All the switchgear of a control cabinet is wired on the bench and then put in as one piece. We need the plate that carries it.

The cabinet's door opening is 320 x 680 mm, and the plate goes in through it flat. Inside, four M6 studs wait at 282 x 642 mm; their bare metal collars hold the plate 10 mm off the cabinet's back. With the plate's middle as datum, everything on it is held by M4 screws from the front:
- three mounting rails, screws at x = ±135, y = 230, 60 and -275
- an inverter, screws at x = -110, y = -52 and -208
- a transformer, screws at x = 25 and 115, y = -75 and -185

The gear weighs 9 kg, nearly half of it the transformer. The plate must be part of the cabinet's earth. Gear must come off with the plate in place, so loose nuts behind it are out. Twenty a year.

The opening sets the outline: 312 x 672 mm passes through with 4 mm to spare on each side. The corners are rounded to 5 mm.

With no nuts behind, the plate itself must hold the threads. At 4 mm thick, an M4 thread has more than five turns; a 2 mm sheet would have fewer than three and would need inserts. The same thickness carries 9 kg flat, so no edges need folding.

S235 is laser-cut, and the twelve M4 holes are then tapped. Four 6.6 mm holes drop over the studs.

I have it zinc-plated, not painted. Rails, gear and studs then touch bare metal, which ties the plate into the cabinet's earth without scraping paint at every screw.

CAD program (build123d, mm):

```python
"""Back panel."""

from build123d import *

SIDES = (-1, 1)  # either side of a middle
CLEAR = {4: 4.5, 5: 5.5, 6: 6.6, 8: 9, 10: 11, 12: 13.5}  # clearance holes, ISO 273 medium
HANDLE = (80, 230)
BACK_PANEL = (312, 672, 4)
PANEL_STUDS = (282, 642)
DIN_YS = (HANDLE[1], 60, -275)
DIN_SCREWS = 270
INVERTER_AT = (-110, -130)
INVERTER_SCREWS = 156
TRANSFORMER_AT, TRANSFORMER_SCREWS = (70, -130), (90, 110)


def grid(dx, dy):
    return [(a * dx / 2, b * dy / 2) for a in SIDES for b in SIDES]


def circles(points, d):
    with Locations(*points):
        Circle(d / 2, mode=Mode.SUBTRACT)


DIN_SPOTS = [(s * DIN_SCREWS / 2, y) for y in DIN_YS for s in SIDES]
GEAR_SPOTS = [(INVERTER_AT[0], INVERTER_AT[1] + s * INVERTER_SCREWS / 2) for s in SIDES] + [(TRANSFORMER_AT[0] + x, TRANSFORMER_AT[1] + y) for x, y in grid(*TRANSFORMER_SCREWS)]

with BuildPart() as panel:
    with BuildSketch():
        RectangleRounded(*BACK_PANEL[:2], 5)
        circles(grid(*PANEL_STUDS), CLEAR[6])
        circles(DIN_SPOTS + GEAR_SPOTS, 4)
    extrude(amount=BACK_PANEL[2])

result = panel.part
```
